- One of the lifting propellers of a small indoor drone; turns anticlockwise seen from above. Datum: base of the driving hexagon, on the axis.
- Hexagon: 3.7 mm across flats at z = 0, narrowing by 0.7° a side to its top at z = 9. A 1.7 mm tapping screw, head 3.2 mm wide and 1.4 high, goes into its end.
- Lift: 0.43 N at 4,900 rpm, for no more than 5.4 mN m.
- Below: a fixed motor hood, top at z = 2.5, between about 8 and 17 mm from the axis.
- Around: a guard rim of 75 mm inner radius that can be pushed in by almost 5 mm.
- Blades will hit furniture and fingers.
- 200,000 a year.

Blades that hit things should bend, so the material is polypropylene, moulded in one piece with the hub. Two blades of 140 mm diameter leave 5 mm to the guard's rim.

The blade angle falls from 23° near the hub to 11° at the tip, because the tip moves faster. The chord narrows from 19 to 11 mm and the thickness from 1.2 to 0.85 mm. Each blade lifts about 0.22 N; at the shoulder that gives 0.22 × 35 / 3 = 2.6 MPa. Edges are 0.6 mm thick and the tip's corners rounded, which is kinder to fingers.

The 6.4 mm hub has a hexagonal socket with 0.1 mm of play and rests on the hexagon's end through a 1.4 mm web. The screw's head sinks into a well above it. The blades stand high on the hub and clear the motor hood by about 2 mm.

The part in build123d (millimetres):

```python
"""Propeller CCW. Its origin lies on the axis, 17.5 mm below the brief's datum: the base of the hexagon is at z = HEX_Z."""

from math import cos, radians, tan
from build123d import *

DRAFT = 0.7
PLAY = 0.1
LARGE, GUARD_SCREW = [(1.7, length, 1.4, 1.9, 3.4) for length in (5, 6)]
LARGE_WELL = 3.6
HEX_Z = 17.5
HEX_TOP = 26.5
HEX_AF = 3.7
PROP_D, PROP_Z, HUB_D, HUB_TOP, PROP_SEAT = 140, 28.5, 6.4, 30, 27.9
BLADE_ROOT = ((0, 4.8, -4.8, 0, 2.2), (4.5, 5, -5.2, 7, 2), (9, 5.3, -8.8, 18, 1.5), (14, 5.5, -12.3, 23, 1.2))
BLADE = (BLADE_ROOT[-1], (33, 5.5, -11.2, 20, 1.05), (52, 5.5, -8.6, 15, 0.95), (PROP_D / 2, 5.5, -5.4, 11, 0.85))
CAMBER, EDGE_T, TIP_R = 0.05, 0.6, 2
UP = (Align.CENTER, Align.CENTER, Align.MIN)
CUT = Mode.SUBTRACT
LEAN = tan(radians(DRAFT))


def post(d, tip, root, mode=Mode.ADD):
    """A boss or cored hole, d across at height tip, that widens by the draft toward height root."""
    ends = (d / 2, d / 2 + abs(root - tip) * LEAN)
    with Locations((0, 0, min(tip, root))):
        Cone(*(ends if tip < root else ends[::-1]), abs(root - tip), align=UP, mode=mode)


def rod(d, low, high, mode=Mode.ADD):
    """A straight pin or seat between two heights."""
    with Locations((0, 0, low)):
        Cylinder(d / 2, high - low, align=UP, mode=mode)


def drafted(outline, root, tip, mode=Mode.ADD, draft=DRAFT):
    """The outline at height root, extruded to height tip and narrowing toward it."""
    face = Face(outline.face().outer_wire())
    solid = Solid.extrude_taper(face, face.normal_at() * abs(tip - root), draft)
    add((solid if face.normal_at().Z * (tip - root) > 0 else solid.mirror(Plane.XY)).translate((0, 0, root)), mode=mode)


def hexagon(across):
    with BuildSketch() as outline:
        RegularPolygon(across / 2, 6, major_radius=False)
    return outline.sketch


def camber_line(row):
    """Trailing edge, middle and leading edge of a blade's section."""
    r, lead, trail, angle, _ = row
    rise = CAMBER * (lead - trail) * min(r / BLADE[0][0], 1)
    return [Vector(r, y, PROP_Z + (y - 2) * tan(radians(angle)) + up) for y, up in ((trail, 0), ((lead + trail) / 2, rise), (lead, 0))]


def blade_section(row):
    lifts = [Vector(0, 0, t / 2 / cos(radians(row[3]))) for t in (EDGE_T, row[4], EDGE_T)]
    back, face = [[p + lift * way for p, lift in zip(camber_line(row), lifts)] for way in (1, -1)]
    return Face(Wire([Edge.make_three_point_arc(*back), Edge.make_line(back[2], face[2]), Edge.make_three_point_arc(*face[::-1]), Edge.make_line(face[0], back[0])]))


with BuildPart() as blade:
    for rows in (BLADE_ROOT, BLADE):
        loft([blade_section(row) for row in rows])
    with BuildSketch() as tip:  # rounds the corners of the tip
        Polygon((-1, -20), (PROP_D / 2 - 10, -20), (PROP_D / 2 - 4, BLADE[-1][2] - 1.2), (PROP_D / 2 - 0.2, BLADE[-1][2] + 0.6), (PROP_D / 2 - 0.2, BLADE[-1][1] - 0.6), (PROP_D / 2 - 4, BLADE[-1][1] + 0.6), (-1, 20), align=None)
        fillet(tip.vertices().group_by(Axis.X)[-1], TIP_R)
    extrude(amount=2 * HUB_TOP, mode=Mode.INTERSECT)
with BuildPart() as propeller:
    with PolarLocations(0, 2):
        add(blade.part)
    post(HUB_D, HEX_Z + PLAY, PROP_Z)
    post(HUB_D - 1, HUB_TOP, PROP_Z)
    drafted(hexagon(HEX_AF + PLAY), HEX_Z, HEX_TOP, CUT)
    rod(LARGE[3], HEX_TOP, PROP_SEAT, CUT)
    post(LARGE_WELL, PROP_SEAT, HUB_TOP + 1, CUT)

result = propeller.part
```
